A pump's hose elbow must swivel on a fixed outlet while air at up to 11 bar passes through the joint. Design the pivot that carries the elbow and feeds it. The datum is the elbow's hose passage, about 3 mm wide, which meets the pivot's axis at right angles; distances towards the outlet are positive. The elbow's bore is 10.4 mm from -6.2 to 1.8 and 9.4 mm from 3.2 to 8.3, with a 12.5 mm recess from -6.2 to its front face at -8.5. The outlet's face is at 8.5. Its bore is 9.5 mm, narrowing to 8.4 mm for a seal at 16.9, and is free to 20. A 2 mm cross pin at 12, 4.2 mm off the axis, does the holding. O-rings of 1.5 mm cord are stocked in 6, 7 and 8 mm bores. 100,000 a year.

Air comes in along a blind bore of about 3 mm and leaves through a 2.4 mm cross hole at the datum. There the spindle is waisted to 7 mm, so air reaches the elbow's passage at every angle.

An 8 mm and a 7 mm O-ring seal the elbow on either side of the waist, and a 6 mm one seals the outlet. The diameters step down towards the outlet, as the bores do, so the elbow slides on without dragging a squeezed ring across its air hole.

A 12.2 mm head sits in the elbow's recess and keeps it on with 0.5 mm of end play, 0.2 mm of which is the pin's play in its notch. Pressure pushes the spindle out with 61 N at the outlet seal and 17 N from the unequal swivel seals. The pin takes this in a notch on one side, which also stops the spindle turning. Glass-filled nylon is moulded in a split tool with one core pin.

The part in OpenSCAD (millimetres):

```openscad
// Spindle.

$fn = 96;

GLAND_W = 2.2;
LAND = 1.05;
OUTLET_ROOT = 3;
SWIVEL_ROOT = 3.5;
SMALL_ROOT = 4;
SMALL_LAND = SMALL_ROOT + LAND;
NOTCH_D = 2.4;
LOCK_DEPTH = 3.5;
LOCK_OUT = 1.2;
SPIGOT_STEP = 0.5;
SPIGOT_RAMP = [1.8, 3.2];
SPIGOT_SEAL = 4.9;
SPIGOT_TIP = 7.5;
ELBOW_L = 8.5;
SPINDLE_D = 12.2;
SPINDLE_HEAD = 2.2;
SWIVEL_SEALS = [-3.6, 5.2];
SWIVEL_RAMP = [1.8, 3.2];
SPINDLE_PIN = ELBOW_L + LOCK_DEPTH;
AIR_D = 3;

// A hole along x.
module cross_hole(d, y, z) {
    translate([0, y, z])
        rotate([0, 90, 0])
            cylinder(d = d, h = 20, center = true);
}

// Half section of an O-ring groove centred at z.
function gland(root, land, z) =
    let (half = GLAND_W / 2)
    [[land, z - half - 0.1], [root, z - half], [root, z + half], [land, z + half + 0.1]];

// Half section of a plug-in spigot: guide, ramp, gland and tip.
function spigot(root, pin) =
    let (land = root + LAND)
    [
        [land + SPIGOT_STEP, pin + SPIGOT_RAMP[0]],
        [land, pin + SPIGOT_RAMP[1]],
        each gland(root, land, pin + SPIGOT_SEAL),
        [land, pin + SPIGOT_TIP - 0.5],
        [land - 0.4, pin + SPIGOT_TIP]
    ];

neck = SPINDLE_HEAD - ELBOW_L;
land = SWIVEL_ROOT + LAND;
tip = SPINDLE_PIN + SPIGOT_TIP;
journal = [
    [SMALL_LAND, neck],
    each gland(SMALL_ROOT, SMALL_LAND, SWIVEL_SEALS[0]),
    [SMALL_LAND, -AIR_D / 2],
    [SWIVEL_ROOT, -AIR_D / 2],
    [SWIVEL_ROOT, SWIVEL_RAMP[0]],
    [land, SWIVEL_RAMP[1]],
    each gland(SWIVEL_ROOT, land, SWIVEL_SEALS[1])
];

// the head's face runs into its cone through a 10 mm radius
FACE_R = 10;
FACE_STEPS = 12;
face = -ELBOW_L - 0.4;
slope = atan2(1 - ELBOW_L - face, SPINDLE_D / 2 - 2.5);
setback = FACE_R * tan(slope / 2);
face_arc = [
    for (i = [0 : FACE_STEPS])
        let (a = slope * i / FACE_STEPS)
        [2.5 - setback + FACE_R * sin(a), face + FACE_R * (1 - cos(a))]
];

// hollow; it feeds the elbow through a waist between two O-rings
module spindle() {
    difference() {
        rotate([-90, 0, 0])
            rotate_extrude()
                polygon([
                    [0, face],
                    each face_arc,
                    [SPINDLE_D / 2, 1 - ELBOW_L],
                    [SPINDLE_D / 2, neck],
                    each journal,
                    each spigot(OUTLET_ROOT, SPINDLE_PIN),
                    [1.72, tip],
                    [1.45, neck],
                    [0, neck]
                ]);
        cross_hole(AIR_D - 0.6, 0, 0);
        cross_hole(NOTCH_D, SPINDLE_PIN, -OUTLET_ROOT - LOCK_OUT);
    }
}

spindle();
```
